Background: a cam lever clamps a sliding wall to a steel plate. The draw bolt links the lever, inside, with an adjusting screw that comes through the plate from outside.

- The lever has a fork 6.2 mm wide and turns on a 3 mm spring pin, which must sit tight in the bolt.
- With the clamp closed, the pin's axis is 15 mm above the plate's inner face. It drops 1 mm on opening, and the bolt must not touch the plate.
- The bolt slides in a 6.4 mm hole.
- The M4 screw enters on the bolt's axis. Its tip is normally 6.7 mm above the plate, and it must go at least 2 mm further in to take up wear.
- Above the pin there is 7 mm of room.
- The pull peaks at 450 N each time the lever closes.

24,000 a year are needed.

Fork and hole allow a plain 6 mm bolt. Its lower end is 13 mm below the pin, so it stands 2 mm off the plate when closed and 1 mm off when open. A tail of 4.5 mm above the pin closes the eye, for 17.5 mm in all.

The M4 thread is 7 mm deep. The screw normally uses 4.7 mm of it and can go 2.3 mm further. The drilled hole ends at 9.2 mm, which leaves 2.3 mm of steel before the 3 mm cross hole.

The weakest section is at that cross hole, with 11 mm² left: 450 / 11 = 41 MPa, which is easy for low-carbon steel. Slugs are squared up in a cold header, faster than turning at 24,000 a year, then drilled, tapped and zinc plated. Both ends are chamfered.

The part in CadQuery (millimetres):

```python
"""Draw bolt. An eye for the lever's pin; the end at z = 0 is tapped for the adjusting screw."""

import cadquery as cq

EDGE = 0.5
PIN_D = 3
BOLT_D = 6
BOLT_EYE = 13
BOLT_TAIL = 4.5
M4, M4_CORE, M4_DEPTH, M4_DRILLED = 4, 3.3, 7, 9.2  # the adjusting screw sets and takes up a clamp's force

pin_hole = (
    cq.Workplane("YZ")
    .center(0, BOLT_EYE)
    .circle(PIN_D / 2)
    .extrude(BOLT_D, both=True)
)

bolt = (
    cq.Workplane("XY")
    .circle(BOLT_D / 2)
    .extrude(BOLT_EYE + BOLT_TAIL)
    .edges("%CIRCLE")
    .chamfer(EDGE / 2)
    .faces("<Z")
    .workplane()
    .cboreHole(M4_CORE, M4, M4_DEPTH, M4_DRILLED)
    .cut(pin_hole)
)

result = bolt
```
